- Two of these carry the sliding latch pin of a drone's cargo door, 51 mm apart between centres. 400 a year.
- They hang under a 1.2 mm aluminium sheet that can be reached from above. The pin's axis lies 12.3 mm below the sheet.
- The pin is stainless, 4.9 mm across, and slides by 10 mm. No grease, as the hold carries medical goods.
- A 7 mm shoulder on the pin stops against one guide at each end of its travel. A spring 9.2 mm across, up to 9 N, pushes on the face of one of them.
- A pull on the door loads the guide next to it with 107 N, level and square to the pin.
- Damp air and dust.

A dry pin in a damp place suggests acetal: it slides on stainless without grease and hardly swells. The guide is a small block, 9 mm along the pin, 15 mm wide and 19 mm high, milled in outline and reamed to 5 mm. The 0.1 mm of play is little over 51 mm between guides, so the pin stays straight without binding.

The bore's pressure is 107 / (5 × 9) = 2.4 MPa, low for acetal. The flat faces serve as the pin's stops and as the spring's seat. One mouth of the bore has a 0.3 mm chamfer, and the lower corners are rounded to 5 mm.

Two 2.9 mm screws come down through the sheet and cut their own thread in 2.3 mm holes, 9 mm deep. Set 6.4 mm apart across the pin, they keep the block from turning. The load acts 12.3 mm below the sheet and pries on them: 107 × 12.3 / 10.7 = 123 N if one screw takes it all. A pull test should confirm that.

The model, in FreeCAD:

```python
"""Pin guide. The origin is on the bore's axis, midway along it; z runs along the pin, and y points up to the sheet, whose underside is at y = 12.3.
CAGE_Z[1] and PIN_Z are the heights of that underside and of the pin's axis above the ground."""

import math

import FreeCAD as App
import Part
from FreeCAD import Vector

PILOT = 2.3  # for 2.9 screws that cut their own thread in plastics
EDGE = 0.3
CAGE_Z = (44, 322.3)
PIN_Z = 310
GUIDE = (9, 15, 19)
GUIDE_BORE = 5
GUIDE_SCREW_Y = 3.2
GUIDE_PILOT_DEPTH = 9


def pair(x, y):
    return [(-x, y), (x, y)]


def guide_outline(z=PIN_Z):
    """Round a bore at height z."""
    x = GUIDE[1] / 2
    top = CAGE_Z[1] - z
    bottom = top - (GUIDE[2] + PIN_Z - z)
    r = 5
    m = r * (1 - math.sqrt(0.5))
    a = Vector(-x, top, 0)
    b = Vector(-x, bottom + r, 0)
    c = Vector(-x + r, bottom, 0)
    d = Vector(x - r, bottom, 0)
    e = Vector(x, bottom + r, 0)
    f = Vector(x, top, 0)
    edges = [
        Part.LineSegment(a, b).toShape(),
        Part.Arc(b, Vector(-x + m, bottom + m, 0), c).toShape(),
        Part.LineSegment(c, d).toShape(),
        Part.Arc(d, Vector(x - m, bottom + m, 0), e).toShape(),
        Part.LineSegment(e, f).toShape(),
        Part.LineSegment(f, a).toShape(),
    ]
    return Part.Face(Part.Wire(edges))


bore = GUIDE_BORE
height = PIN_Z

outline = guide_outline(height).translated(Vector(0, 0, -GUIDE[0] / 2))
guide = outline.extrude(Vector(0, 0, GUIDE[0]))
guide = guide.cut(Part.makeCylinder(bore / 2, GUIDE[0] + 2, Vector(0, 0, -GUIDE[0] / 2 - 1)))
guide = guide.cut(Part.makeCone(bore / 2, bore / 2 + EDGE, EDGE, Vector(0, 0, GUIDE[0] / 2 - EDGE)))
for x, _ in pair(GUIDE_SCREW_Y, 0):
    guide = guide.cut(
        Part.makeCylinder(PILOT / 2, GUIDE_PILOT_DEPTH, Vector(x, CAGE_Z[1] - height, 0), Vector(0, -1, 0))
    )

result = guide
Part.show(result)
```
